Two ball bearings, size 6204, carry the idler wheel of a band saw. Design what keeps their inner rings apart.

The outer rings rest against a shoulder in the wheel that is 6 mm wide and has a 41 mm bore. The inner rings sit on an axle of 19.99 mm and are about 28.6 mm across at their faces. An M8 bolt in the axle's end clamps both inner rings, with your part between them, against a collar. The axle ends 0.3 mm short, so the bolt's whole force goes through the rings. Fully tightened it may pull 36.6 mm² x 450 N/mm² = 16.5 kN.

The part stands still while the wheel turns round it. The bearings are sealed, so it stays dry. One per machine, 2,000 a year.

The length decides how the bearings run. It is 6 mm, the same as the shoulder between the outer rings. A shorter ring would let the bolt draw the inner rings together and press the balls sideways in their tracks.

The outside is 25.4 mm. That is less than the 28.6 mm of the inner rings, so the spacer touches nothing that turns, and it is a bar size, so the outside needs no cut. The part is only drilled and parted off. Free-cutting steel suits that work, and in a dry place it needs no coating.

The bore of 20.5 mm slips over the axle with 0.5 mm to spare; the bolt's clamping holds the ring in place.

The ring's section is π/4 x (25.4² - 20.5²) = 177 mm². At 16.5 kN that makes 93 N/mm², so it does not yield when the bolt is tightened.

The model, in OpenSCAD:

```openscad
// Idler spacer.

$fn = 96;

eps = 0.01;

bearing_6204 = [20, 47, 14];  // bore, outside diameter, width

idler_hub = [-16, 18];
idler_spacer = [20.5, 25.4, idler_hub[1] - idler_hub[0] - 2 * bearing_6204[2]];  // bore, outside diameter, height

module ring(bore, d, h) {
    difference() {
        cylinder(d = d, h = h);
        translate([0, 0, -eps])
            cylinder(d = bore, h = h + 2 * eps);
    }
}

ring(idler_spacer[0], idler_spacer[1], idler_spacer[2]);
```
